When a floor robot is pushed by hand, its plastic ring handle must pass the push to two locking hinges at the rear. One reinforcement at each rear corner does this, left and right, 2,000 a year.

Positions in plan, in mm, from the first hinge screw; x runs outwards, y forwards:
- The hinge's leaf lies below, with 5.5 mm holes at (0, 0) and (12, 1), reached only from below.
- The handle's bosses bear from above at (40, 12), (83, 62) and (92, 131), cored for 4.2 mm tapping screws.
- The ring is hollow, about 22 mm clear along the side, and curves round the corner between these points.
- Load: 100 N at the grip, 400 mm from the hinge axis, shared by two levers: 20 N m each, about the x axis.
- Damp hands and cleaning cloths.

The torque enters along the side, where it bends the lever, and leaves along the rear, where it twists it. A flat curved bar does both, and laser cutting makes the curve for nothing. With no bend in it, the same piece turned over serves the other side.

I take S355, 8 mm thick and 18 mm wide, with an inner radius of 90 mm round the corner. That leaves 4 mm of play in the 22 mm hollow.

The weakest place is a tapped M5 hole, where 13 mm of width remain. In twist, 20,000/(0.235 × 13 × 8²) gives 102 MPa of shear, about half of what the steel yields at. In bending at a 4.6 mm screw hole, 20,000/(13.4 × 8²/6) gives 140 MPa.

The hinge's holes are threaded in the lever itself, since a nut could not be held inside the handle. Zinc protects the steel, and the threads are masked.

The part in build123d (millimetres):

```python
"""Handle lever. Carries the handle's torque round its rear corner to a hinge; built about its middle plane. Here x runs outwards from the robot's middle and y to the rear; the first hinge screw is at (66, 191)."""

import math
from build123d import *

X, Y, Z = Vector(1, 0, 0), Vector(0, 1, 0), Vector(0, 0, 1)
CUT = Mode.SUBTRACT
SHEET = 2
BEND = 2


def level(z):
    """Sketch plane in x and y."""
    return Plane.XY.offset(z)


def outline(corners, inset=0):
    """Sketch of a polygon of (u, v) or (u, v, corner radius); inset moves all edges inward, or each by its own amount."""
    spots, n = [Vector(c[0], c[1]) for c in corners], len(corners)
    hand = math.copysign(1, sum(spots[k - 1].cross(spots[k]).Z for k in range(n)))
    insets = inset if isinstance(inset, list) else [inset] * n
    ways = [(spots[(k + 1) % n] - spots[k]).normalized() for k in range(n)]
    turns = []
    for k, corner in enumerate(corners):
        a, b, da, db = ways[k - 1], ways[k], insets[k - 1] * hand, insets[k] * hand
        sine = a.cross(b).Z
        tip = spots[k] + ((b * da - a * db) / sine if abs(sine) > 1e-9 else Z.cross(a) * da)
        if len(corner) < 3 or not corner[2]:
            turns.append([tip])
            continue
        radius, half = max(corner[2] - math.copysign(1, sine) * (da + db) / 2, 0.5), math.atan2(abs(sine), a.dot(b)) / 2
        run = radius * math.tan(half)
        turns.append([tip - a * run, tip + (b - a).normalized() * radius * (1 / math.cos(half) - 1), tip + b * run])
    edges = []
    for before, turn in zip(turns[-1:] + turns, turns):
        if (turn[0] - before[-1]).length > 1e-6:
            edges.append(Edge.make_line(before[-1], turn[0]))
        if len(turn) == 3:
            edges.append(Edge.make_three_point_arc(*turn))
    face = Face(Wire(edges))
    return face if face.normal_at().Z > 0 else -face


def strip(path, thick=SHEET, radius=BEND):
    """Sketch of bent sheet: path runs along one face, and the metal lies to its left."""
    spots = [Vector(*p) for p in path]
    ways = [(b - a).normalized() for a, b in zip(spots, spots[1:])]
    near, far = [], []
    for k, spot in enumerate(spots):
        a, b = ways[max(k - 1, 0)], ways[min(k, len(ways) - 1)]
        other, sine = spot + Z.cross(a + b) * (thick / (1 + a.dot(b))), a.cross(b).Z
        radii = (0, 0) if abs(sine) < 1e-9 else (radius + thick, radius) if sine > 0 else (radius, radius + thick)
        near.append((spot.X, spot.Y, radii[0]))
        far.append((other.X, other.Y, radii[1]))
    return outline(near + far[::-1])


def facing(spot, way):
    """The place at spot whose z points along way."""
    way = Vector(way).normalized()
    return Plane(spot, x_dir=Y if abs(way.X) > 0.99 else (X - way * way.X).normalized(), z_dir=way).location


def rod(spot, way, d, length, draft=0):
    """A round bar from spot along way, which widens by its draft."""
    plane = Plane(facing(spot, way))
    if not draft:
        return Solid.make_cylinder(d / 2, length, plane)
    ends = ((0, d / 2), (length, d / 2 + length * math.tan(math.radians(draft))))
    return Solid.make_loft([Wire([Edge.make_circle(r, plane.offset(z), start, start + 180) for start in (0, 180)]) for z, r in ends], ruled=True)


def pegs(spots, way, d, length, draft=0, mode=Mode.ADD):
    add([rod(spot, way, d, length, draft) for spot in spots], mode=mode)


def holes(spots, way, d, depth, draft=0):
    pegs(spots, way, d, depth, draft, CUT)


LEVER_THICK = 8
LEVER_EDGE, LEVER_WIDTH, LEVER_RADIUS = [(58, 183), (142.5, 174), (149.5, 50)], 18, 90
LEVER_BOLTS, LEVER_SCREWS = [(66, 191), (78, 190)], [(106, 179), (149, 129), (158, 60)]


def on(spots, z):
    return [(spot[0], spot[1], z) for spot in spots]


with BuildPart() as part:
    extrude(level(-LEVER_THICK / 2) * strip(LEVER_EDGE, LEVER_WIDTH, LEVER_RADIUS), LEVER_THICK, Z)
    holes(on(LEVER_BOLTS, -LEVER_THICK / 2), Z, 5, LEVER_THICK)
    holes(on(LEVER_SCREWS, -LEVER_THICK / 2), Z, 4.6, LEVER_THICK)

result = part.part
```
